An arm's link, 14 mm thick with a 17 mm H7 hole, must be carried on a bearing that stands above it on a fixed 12 mm axle. We need the piece that joins link and bearing, 60 a year. With the link's mid-plane as datum, the flanged bearing (10 x 22 x 6 mm, flange 25 x 1.5 mm) has its outer face at 23.5 mm; the axle keeps its 12 mm diameter up to 15.5 mm. A plastic cover with a 26.4 mm socket comes down over the piece to a height of 17 mm and leans on it when knocked. A bar swings alongside the link, its top level with the link's, and its flank comes within 12 mm of the axle's centre line. When someone leans on the arm, the bearing takes about 400 N sideways. The joint must not work loose or add play.

Play at this joint would be magnified at the end of the arm, so the hub is pressed into the link, with no screws to settle. Its 17 mm spigot is turned to u8, up to 0.06 mm oversize, and fills the link's whole 14 mm thickness. A 0.5 mm lead starts it straight, and a shoulder sets its height. The shoulder is a neck 20 mm across and 1.5 mm high, which lifts the wider head clear of the bar.

The bearing's centre is 13.5 mm above the link's face, so 400 N bends the spigot with 5.4 N m. With a 13 mm bore its section modulus is 317 mm³, which gives 17 MPa. Aluminium 6061 is enough, and the bore clears the axle by 0.5 mm all round.

The head is 26 mm across, an easy fit in the cover's socket, with 2 mm of wall round the bearing. Its top face at 22 mm carries the bearing's flange, and the seat runs 1 mm deeper than the bearing, so only the flange sets its position. The seat is bored while the spigot is held, which keeps the two concentric.

CAD program (CadQuery, mm):

```python
"""Link hub. Pressed into the upper link."""

import cadquery as cq

lead = 0.3
drive_fit = 0.06  # the most interference of a turned spigot, H7/u8; it is pressed in oiled
F6900 = (10, 22, 6, 25, 1.5, 13.8)
seat_of = {F6900: 21.99}  # M7 and N7 seats for the outer rings
link_hub, hub_neck, hub_spigot, hub_bore = 26, (20, 1.5), 17, 13
link_bearing = 23.5
link_high = 14

hub_top = link_bearing - F6900[4]

r, spigot, bore, seat, neck = link_hub / 2, (hub_spigot + drive_fit) / 2, hub_bore / 2, seat_of[F6900] / 2, hub_neck[0] / 2
half, floor = link_high / 2, link_bearing - F6900[2] - 1
hub = (
    cq.Workplane("XZ")
    .polyline([
        (bore, -half), (spigot - 0.5, -half), (spigot, 0.5 - half), (spigot, half), (neck, half), (neck, half + hub_neck[1]), (r, half + hub_neck[1]),
        (r, hub_top - lead), (r - lead, hub_top), (seat + lead, hub_top), (seat, hub_top - lead), (seat, floor), (bore, floor),
    ])
    .close()
    .revolve(360, (0, 0, 0), (0, 1, 0))
)

result = hub
```
